We need the corner leg of a stand that carries a palletizing robot. Datum: the top face of the foot plate.

- The foot plate, 320 mm square, closes the leg's lower end.
- The stand's top plate closes the upper end, its underside 1203 mm above the datum.
- Rails of 120 mm square tube meet two adjacent faces, centred 485 and 1143 mm up.
- On the same faces, 10 mm gussets rise 160 mm from the foot and hang 190 mm below the upper rail.

Robot and load weigh 20 kN together. In a crash against the waist's end stop, 45 kN m twists the stand. With the legs 0.76 m from its centre, each takes about 15 kN sideways, at 45° to its faces. The hall is indoors and dusty. 600 legs a year.

The crash sets the section, not the weight: 20 kN on a single leg would be only 9 MPa.

I take S235 square tube, 120 × 120 × 5. It welds well, is as wide as the rails, and is equally stiff both ways, which suits a load at 45°. The 15 kN gives 10.6 kN along each face. Between the rails 538 mm of leg is free, so the bending moment is 10.6 × 0.538/2 = 2.9 kN m each way. With a section modulus of 81 cm³ that is 36 MPa each way, or 68 at a rounded corner.

The leg is sawn square to 1203 mm, so both ends butt flat against their plates. Those plates would seal it, so a 6 mm hole through one wall, 300 mm up, lets hot air out during welding. It lies between the foot gusset and the lower rail, clear of every weld.

CAD program (CadQuery, mm):

```python
"""Stand leg."""

import cadquery as cq

STAND_H = 1250
STAND_TUBE = 120
STAND_WALL = 5
TOP_PLATE_T = 27
FOOT_T = 20
LEG_L = STAND_H - TOP_PLATE_T - FOOT_T
VENT_D = 6
VENT_Z = 300


def box_tube(width, height, wall, z0, z1):
    outer = (
        cq.Workplane("XY", origin=(0, 0, z0))
        .rect(width, height)
        .extrude(z1 - z0)
        .edges("|Z")
        .fillet(2 * wall)
    )
    inner = (
        cq.Workplane("XY", origin=(0, 0, z0))
        .rect(width - 2 * wall, height - 2 * wall)
        .extrude(z1 - z0)
        .edges("|Z")
        .fillet(wall)
    )
    return outer.cut(inner)


length = LEG_L

# lets the air out in welding
vent = (
    cq.Workplane("XZ", origin=(0, -STAND_TUBE / 2 - 1, VENT_Z))
    .circle(VENT_D / 2)
    .extrude(-(STAND_WALL + 2))
)

result = box_tube(STAND_TUBE, STAND_TUBE, STAND_WALL, 0, length).cut(vent)
```
